- The body plate of a small six-legged walking robot. Everything hangs from it or stands on it, and pupils should see through it.
- Datum: its centre, x along the controller.
- Below: six hip clutches, 25 mm across, 60 mm out at 0°, 60° and so on. Each takes four 2 mm screws from above on a 20 mm circle, at 45° to the radius. A centre screw with a 3.5 mm head is driven from above; the 8 mm washer under it must stay below.
- Also below: the battery, a soft lithium polymer pack, 70 × 19 mm in plan. It is centred, with its length turned 33.7° from x towards the fixing at (45, 30). Its tray hangs from that fixing and the one at (−45, −30), and presses it against the deck.
- Above: a controller on M3 fixings at (±45, ±30).
- Two servo leads rise between each pair of hips, with plugs 7.6 × 2.5 mm in section. A battery connector, 10.2 × 5.2 mm, passes at (44, −17).
- Sensors: M3 at 10 mm spacing.
- Load: 2.5 N upward, 54 mm outside a hip axis.
- 2,000 a year.

Every feature can be a through cut, so the deck is laser cut from 3 mm clear acrylic and needs no mould.

The 150 mm disc covers the clutches, which reach 72.5 mm out. Each hip hole is 5.5 mm: the screw's head passes and the washer does not. The lead slots, 11 × 3.5 mm, pass a plug on its lead. The 12 mm hole passes the battery connector, whose diagonal is 11.4 mm.

M3 slots that lie 10 mm apart are turned by 90° to each other, which leaves 3.8 mm bridges and lets a screw slide either way. The controller's fixings are slots too. Three 3 mm holes between each two hips and one angled slot are extra.

The M3 accessory slots leave out the battery's place, as the pack touches the deck. A full grid would have 15 more slots, which reach over the battery, and a screw that comes through one of them can pierce the pack and set it on fire. The 33 slots beside it serve the sensors.

At a clutch's inner screws the leg bends the sheet with 2.5 N × 61 mm = 153 N mm. If only the strip over the clutch carried this, 15.8 mm wide after the holes, it would see 6.5 MPa. Acrylic breaks at about 70.

The part in CadQuery (millimetres):

```python
"""Deck."""

import math
import cadquery as cq

DECK_D, DECK_T = 150, 3
LEGS, HIP_R = 6, 60
HIP_HOLE = 5.5
HIP_SCREW_R = 10
HIP_SCREW_HOLE = 2.4
ROW_R, ROW_PITCH, ROW_HOLE = 62, 5, 3  # between two hips: three holes, and a lead slot to each side
LEAD_SLOT_AT, LEAD_SLOT = 14, (11, 3.5)
GRID, GRID_SLOT = 10, (9, 3.4)  # M3 accessory slots
ODD_SLOT = (-4, -50, -40)  # x, y, angle
POWER_HOLE_AT, POWER_HOLE = (44, -17), 12  # for the battery's leads, where the controller has no pins
BOARD_HOLES = [(x, y) for x in (-45, 45) for y in (-30, 30)]
PACK_L, PACK_W = 70, 19  # the battery, which touches the deck from below
PACK_ANGLE = math.degrees(math.atan2(BOARD_HOLES[-1][1], BOARD_HOLES[-1][0]))
PACK_ROOM = 4.1  # from the battery's sides to a slot's centre: a slot reaches 4.03 toward them


def turned(x, y, angle):
    a = math.radians(angle)
    return x * math.cos(a) - y * math.sin(a), x * math.sin(a) + y * math.cos(a)


def deck_holes():
    """x, y and diameter of each round hole in the deck."""
    holes = [(*POWER_HOLE_AT, POWER_HOLE)]
    for angle in range(0, 360, 360 // LEGS):
        holes.append((*turned(HIP_R, 0, angle), HIP_HOLE))
        for x, y in (turned(HIP_SCREW_R, 0, 45 + 90 * n) for n in range(4)):
            holes.append((*turned(HIP_R + x, y, angle), HIP_SCREW_HOLE))
        holes += [(*turned(ROW_R, n * ROW_PITCH, angle + 30), ROW_HOLE) for n in (-1, 0, 1)]
    return holes


def over_pack(x, y):
    """Whether an accessory slot centred here could let a screw into the battery."""
    along, across = turned(x, y, -PACK_ANGLE)
    return abs(along) < PACK_L / 2 + PACK_ROOM and abs(across) < PACK_W / 2 + PACK_ROOM


def deck_slots():
    """x, y, angle, length and width of each slot in the deck."""
    leads = [(*turned(ROW_R, side * LEAD_SLOT_AT, angle), angle + 90, *LEAD_SLOT) for angle in range(30, 360, 360 // LEGS) for side in (-1, 1)]
    taken = [(POWER_HOLE_AT, POWER_HOLE)] + [(turned(HIP_R, 0, 60 * n), 16) for n in range(LEGS)]
    grid = [(i * GRID, j * GRID, 90 * ((i + j) % 2), *GRID_SLOT) for j in range(-4, 5) for i in range(-4, 5) if j % 2 == 0 or i % 2]
    grid = [slot for slot in grid if not over_pack(*slot[:2]) and all(math.dist(slot[:2], at) > room for at, room in taken)]
    return grid + [(x, y, 0, *GRID_SLOT) for x, y in BOARD_HOLES] + [(*ODD_SLOT, *LEAD_SLOT)] + leads


deck = cq.Workplane("XY").circle(DECK_D / 2)
for x, y, d in deck_holes():
    deck = deck.moveTo(x, y).circle(d / 2)
for x, y, angle, length, width in deck_slots():
    deck = deck.moveTo(x, y).slot2D(length, width, angle)

result = deck.extrude(DECK_T)
```
